Slurry flows from an auger hood to a pump through a short welded duct, and this piece closes the duct's bottom and rear. The datum is the pump's axis at the underside of the duct's top plate, x forward. The pump draws through a 100 mm hole there. The bottom must meet the hood at x = 190, 124 mm below the datum. The side plates stand 188 mm apart, and there is room to x = -100 behind. 100 m3/h pass, with stones up to 15 mm, and the outside may scrape along a pool floor. 60 are needed each year.

The duct should be roomy under the inlet and leave no dead corner. The bottom climbs rearward at 14° from the hood, which still leaves 77 mm under the pump's axis. There the section is 188 × 77 mm, and 100 m3/h pass at about 1.9 m/s.

The rear wall's inner face stands at x = -70, 20 mm behind the edge of the inlet hole. Bottom and rear are one plate with a single bend, so the low rear corner has no seam for stones to wear, and its 8 mm inside radius gives silt less of a corner to settle in.

It is 6 mm S235, laser cut 188 mm wide to drop between the side plates. Water stands at nearly the same pressure on both faces, so wear and knocks set the thickness, not pressure.

CAD program (build123d, mm):

```python
"""Duct floor. The origin is the auger's axis, z up; the brief's datum lies at x = -250, z = 32."""

import math
from build123d import *

PLATE = 8  # inside radius of the bend
HOOD_R = 110
HOOD_T = 6
DUCT_Y, DUCT_TOP, DUCT_TOP_T, DUCT_REAR, DUCT_SLOPE, DUCT_MEETS = 100, 42, 10, -320, 14, 237


def polar(r, angle):
    return r * math.cos(math.radians(angle)), r * math.sin(math.radians(angle))


def step(point, length, angle):
    dx, dy = polar(length, angle)
    return point[0] + dx, point[1] + dy


def folded(path, t, radii):
    """The section of a sheet of thickness t whose middle follows path, with these inside radii at its bends."""
    with BuildSketch() as section:
        with BuildLine():
            FilletPolyline(*path, radius=[r + t / 2 for r in radii])
        trace(line_width=t)
    return section.sketch


def duct_floor_line():
    """The inner face of the duct's bottom: where it meets the hood, and its rear corner before the bend is rounded."""
    x, z = polar(HOOD_R, DUCT_MEETS)
    return (x, z), (DUCT_REAR, z + (x - DUCT_REAR) * math.tan(math.radians(DUCT_SLOPE)))


front, corner = duct_floor_line()
front = step(front, HOOD_T / 2, -90 - DUCT_SLOPE)
x = DUCT_REAR - HOOD_T / 2
knee = (x, front[1] + (front[0] - x) * math.tan(math.radians(DUCT_SLOPE)))
with BuildPart() as floor:
    extrude(Plane.XZ * folded([(x, DUCT_TOP - DUCT_TOP_T), knee, front], HOOD_T, [PLATE]), DUCT_Y - HOOD_T, both=True)

result = floor.part
```
